A toy's last gear must drive its shaft, yet slip when a child holds the moving limb. Two are used in each toy, so 1,000,000 a year.

Datum: the shaft's axis, and the face that meets the clutch dog at z = 0 (mm).

- Driven by an acetal pinion: 12 teeth, module 0.5, 20°, shifted out by 0.3 module, 4.2 long, centre 13.92 away. Reduction at least 3.6 to 1.
- The pinion is one piece with a wheel 18.7 across, which turns beside this part from z = 4.1 to 6.6.
- Turns on a tapered hub, 6.18 across at z = 0 and 6.03 at z = 6.9.
- A clip on the hub stops it at z = 6.9.
- The dog presses on z = 0 with 20 N. It has four ramps 90° apart, 1 high, 3.2 wide at the foot, with 40° flanks, from radius 4 to 6.5.
- Slip comes at up to 0.28 N m.
- Greased, indoors.

The pinion and its centre distance lead to 44 teeth of module 0.5, a reduction of 3.67. The nominal distance would be 14 mm; at 13.92 the teeth must be a little thinner to keep their play. I shift them in by 0.3 module to match the pinion, which makes the wheel 22.7 mm across.

At 0.28 N m the teeth carry 0.28/0.011 = 25 N over a 3.6 mm face. Nylon moulds well at this number and runs against the acetal pinion as an unlike pair.

Four notches in the face match the dog's ramps with 0.03 mm to spare. Since the flanks slope at 40°, the dog rides out when the load is too high, and nothing shears.

An 8.4 mm hub carries the bore on to the clip at 6.9 mm, and passes the pinion's own wheel with 0.3 mm to spare. The bore is straight and the shaft's hub tapers, which leaves 0.23 mm of play at the clip, so the wheel bears mostly at the dog's side. The clip keeps it from tilting: the dog's 20 N holds the wheel's end flat on it with 20 × 3.7 = 74 N mm, even toward the clip's open side, while the teeth tilt it with 25/cos 20° × 1.8 = 48 N mm at most. The bore is 6.26 mm, free on the thickest part of the taper, with a lead-in at the dog's side.

CAD program (CadQuery, mm):

```python
"""Clutch wheel. It rides on the hub, and drives it through the dog."""

import math
import cadquery as cq


def polar(centre, radius, angle):
    return (centre[0] + radius * math.cos(math.radians(angle)), centre[1] + radius * math.sin(math.radians(angle)))


DRAFT = 0.6
LEAD_IN = 0.3
MODULE = 0.5
PINION = 12
CLUTCH_WHEEL = 44
SHIFT = 0.3
BACKLASH = 0.1
DEDENDUM = 1.35
CLOSER = 0.08  # the last stage's load parts its gears by their play, 0.19; its contact ratio is then 1.3
CLUTCH_FACE = 3.6
WHEEL_HUB = (8.4, 6.9)
CLUTCH_BORES = (6.26, 6.45)  # of wheel and dog, on the drafted hub
DOG = (13, 3.3)
DOG_TEETH = (3.2, 1, 40, 4, DOG[0] / 2)  # foot, height, flank, from and to what radius: the clutch slips at 0.16 to 0.28 N m


def post(at, across, root, end):
    """A drafted round post, or a core pin, of that size at its free end."""
    length = abs(end - root)
    return cq.Solid.makeCone(across / 2 + length * math.tan(math.radians(DRAFT)), across / 2, length, cq.Vector(*at, root), cq.Vector(0, 0, end - root))


def mouth(at, across, z, into, lead=LEAD_IN):
    """The lead-in of a round hole that starts at z and runs that way."""
    return cq.Solid.makeCone(across / 2 + lead, across / 2 - lead, 2 * lead, cq.Vector(*at, z), cq.Vector(0, 0, into))


def ramps(sizes, more=0):
    """Four teeth on an end face, which ride out of their notches when the load is too high."""
    foot, high, flank, inner, outer = sizes
    bottom, height = foot / 2 + more, high + more
    top = bottom - height / math.tan(math.radians(flank))
    outline = [(-bottom, 0), (bottom, 0), (top, height), (-top, height)]
    teeth = cq.Workplane("XZ").polyline(outline).close().extrude(2 * outer, both=True)
    teeth = teeth.union(cq.Workplane("YZ").polyline(outline).close().extrude(2 * outer, both=True))
    ring = cq.Workplane("XY").circle(outer + 4 * more).circle(inner - 8 * more).extrude(5, both=True)
    return teeth.intersect(ring)


def teeth_outline(teeth):
    """Involute teeth of 20 degrees; pinions are shifted out, wheels in."""
    shift, pressure = SHIFT if teeth == PINION else -SHIFT, math.radians(20)
    pitch = MODULE * teeth / 2
    base, root, tip = pitch * math.cos(pressure), pitch - MODULE * (DEDENDUM - shift), pitch + MODULE * (1 + shift)
    thinner = BACKLASH / 4 + (teeth == CLUTCH_WHEEL) * CLOSER * math.tan(pressure)

    def flank(radius, side, middle):
        roll = math.acos(min(base / radius, 1))
        half = (math.pi / 2 + 2 * shift * math.tan(pressure)) / teeth - thinner / pitch + math.tan(pressure) - pressure - math.tan(roll) + roll
        return polar((0, 0), radius, middle + side * math.degrees(half))

    outline = cq.Workplane("XY").moveTo(*flank(root, -1, 0))
    for k in range(teeth):
        middle = 360 * k / teeth
        if k:
            outline = outline.lineTo(*flank(root, -1, middle))
        outline = (
            outline.lineTo(*flank(base, -1, middle))
            .threePointArc(flank((base + tip) / 2, -1, middle), flank(tip, -1, middle))
            .lineTo(*flank(tip, 1, middle))
            .threePointArc(flank((base + tip) / 2, 1, middle), flank(base, 1, middle))
            .lineTo(*flank(root, 1, middle))
        )
    return outline.close()


result = (
    teeth_outline(CLUTCH_WHEEL)
    .extrude(CLUTCH_FACE)
    .union(post((0, 0), WHEEL_HUB[0], CLUTCH_FACE, WHEEL_HUB[1]))
    .faces("<Z")
    .workplane(origin=(0, 0, 0))
    .hole(CLUTCH_BORES[0])
    .cut(ramps(DOG_TEETH, 0.03))
    .cut(mouth((0, 0), CLUTCH_BORES[0], 0, 1))
)
```
